Inside the left flank of a pool robot, a duct leads water from a side intake past a small thruster to a grille in the tail. In mm from the pool floor midway between the wheels, y toward the tail: the flank's inner seat is at x -176, with its intake from y -51 to 60, z 137 to 189, and screw bosses at y 10 and 100, z 198. The grille covers x -133 to -175, z 134 to 190, behind y 177. The thruster's axis is x -156.5, z 163; it hangs in a plate 2.5 thick and 51.7 high, with its front face at y 120, its inner edge at x -133.65, its outer edge at x -180 and a ring 43.6 across on its back, and pushes with 1 N. Its lead comes over the top at x -149, y 66. Air chambers, cables, screw bosses and feet limit the duct to x -129 and z 133.5; a foam float lies along its front, from x -170, y -52 to x -128.5, y 10. 100,000 a year.

The flank already covers one side, so the duct need only be a trough, open outward. It then draws from the mould without slides, and the thruster drops in before the flank goes on. It is hidden from the sun and lightly loaded, so ABS with a 2.5 mm wall will do.

The trough is 58 high outside and reaches in to x -131, which leaves room for the full thruster plate. Its front is a ramp that starts near the flank and turns into the straight run through a 40 mm radius, so water from the side intake bends gently aft. It ends at y 176, just before the grille. The flank's wall stands 2 to 12 mm off the trough's upper and lower edges behind the intake, and 8 to 10 mm off its front edge, where the intake slants away above and is rounded below, so water would slip in and out there. The flank's designer is asked for a rib 1.6 mm thick over all three edges that reaches in to x -176.5, 0.5 mm short of the trough. It has to follow the inner side of the edges, since the flank's own front edge crosses the trough's upper front corner.

Two pairs of ribs, 3 mm high, run along the upper and lower walls to the rim. They form a slot for the plate, 2.8 mm wide at the inner wall and 3.7 mm at the rim, and pass the thrust into the duct without screws. Low ribs on the inner wall alone would grip only 4.4 mm of the plate's inner edge, and the thrust acts some 20 mm further out, so the thruster could lean by about 5.5°. With the ribs run to the rim, it can lean by about 1°. They taper by 0.6° a side, since at 1° their 1.6 mm would thin to nothing at the rim. A notch in the upper edge, 5 mm wide at its root, takes the lead. Two ears above the trough meet the flank's bosses. The tail end and the notch lean by 3°, since the mould halves shut on each other there.

The model, in FreeCAD:

```python
"""Left duct."""

import math
import FreeCAD as App
import Part
from FreeCAD import Vector

WALL = 2.5
RIB_DRAFT, SHUT_OFF = 0.6, 3  # the last for edges along which the halves of a mould shut on each other
COVE = 1.2
SMALL, LARGE = 2.9, 3.5  # the two tapping screws
CLEAR = {SMALL: 3.3, LARGE: 3.9}
STERN_SEAM = 177  # between flanks and rear panel
THRUST_Z, SHROUD_Y = 163, 120
DUCT_IN, DUCT_RIM, DUCT_H, DUCT_EARS, DUCT_EAR_Z, DUCT_LEAD = 131, 176, 58, (10, 100), 198, (149, 66)


def outline(x, y0, y1, z0, z1, grow=0):
    """A closed rectangle across the x axis, offset outward by grow."""
    y0, y1, z0, z1 = y0 - grow, y1 + grow, z0 - grow, z1 + grow
    return Part.makePolygon([Vector(x, y0, z0), Vector(x, y1, z0), Vector(x, y1, z1), Vector(x, y0, z1), Vector(x, y0, z0)])


def lean(length, degrees):
    return abs(length) * math.tan(math.radians(degrees))


def pad(y0, y1, z0, z1, start, end, draft, grow=0):
    """The rectangle extruded along x from start to end; it narrows on the way by the draft, or widens if that is negative."""
    return Part.makeLoft([outline(start, y0, y1, z0, z1, grow),
                          outline(end, y0, y1, z0, z1, grow - lean(end - start, draft))], True, True)


def duct_room(grow=0):
    """The right-hand trough from the intake to the grille, open toward the flank."""
    width, length = DUCT_RIM + 10 - DUCT_IN - WALL, 78  # of the ramp
    drop = grow * math.hypot(width, length) / width
    x0, x1 = DUCT_IN + WALL - grow, DUCT_RIM + 10
    bend = 10 - drop + grow * length / width
    points = [Vector(x1, -68 - drop, 120), Vector(x0, bend, 120), Vector(x0, 200 + grow, 120), Vector(x1, 200 + grow, 120)]
    ramp = Part.Face(Part.makePolygon(points + points[:1])).extrude(Vector(0, 0, 90))
    corner = [e for e in ramp.Edges if (e.CenterOfMass - Vector(x0, bend, 165)).Length < 1e-4]
    ramp = ramp.makeFillet(40 + grow, corner)

    room = ramp.common(pad(-100, 220, THRUST_Z - DUCT_H / 2 + WALL, THRUST_Z + DUCT_H / 2 - WALL, DUCT_RIM + 5, DUCT_IN - 1, RIB_DRAFT, grow))
    # the long edges at the top and bottom of the trough
    edges = [e for e in room.Edges
             if e.CenterOfMass.x < DUCT_RIM and e.CenterOfMass.y < STERN_SEAM and abs(e.CenterOfMass.z - THRUST_Z) > 20]
    return room.makeFillet(COVE + grow, edges)


def duct_bounds():
    return pad(-100, STERN_SEAM - 1, 100, 220, DUCT_RIM, DUCT_IN - 2, SHUT_OFF)


def duct_ear(y):
    ear = Part.makeBox(WALL, 10, 14, Vector(DUCT_RIM - WALL, y - 5, DUCT_EAR_Z - 9))
    return ear.makeFillet(3, [e for e in ear.Edges if abs(e.Length - WALL) < 1e-6])


def duct_notch():
    """For the motor's lead."""
    y, z = DUCT_LEAD[1], THRUST_Z + DUCT_H / 2
    return pad(y - 2.5, y + 2.5, z - 4, z + 4, DUCT_LEAD[0] - 3, DUCT_RIM + 1, -SHUT_OFF)


def make_duct():
    duct = duct_room(WALL).common(duct_bounds())
    duct = duct.fuse([duct_ear(y) for y in DUCT_EARS])
    holes = [Part.makeCylinder(CLEAR[SMALL] / 2, 4, Vector(DUCT_RIM - 3, y, DUCT_EAR_Z), Vector(1, 0, 0)) for y in DUCT_EARS]
    duct = duct.cut([duct_room()] + holes)
    # slot for the thruster's plate, as far as the rim; the ribs clear its ring
    ribs = [pad(y - 0.8, y + 0.8, z - 2, z + 2, DUCT_IN + 1, DUCT_RIM, RIB_DRAFT)
            for y in (SHROUD_Y - 0.95, SHROUD_Y + WALL + 0.95) for z in (THRUST_Z + 25, THRUST_Z - 25)]
    return duct.fuse(ribs).cut(duct_notch()).removeSplitter()


result = make_duct().mirror(Vector(0, 0, 0), Vector(1, 0, 0))
Part.show(result)
```
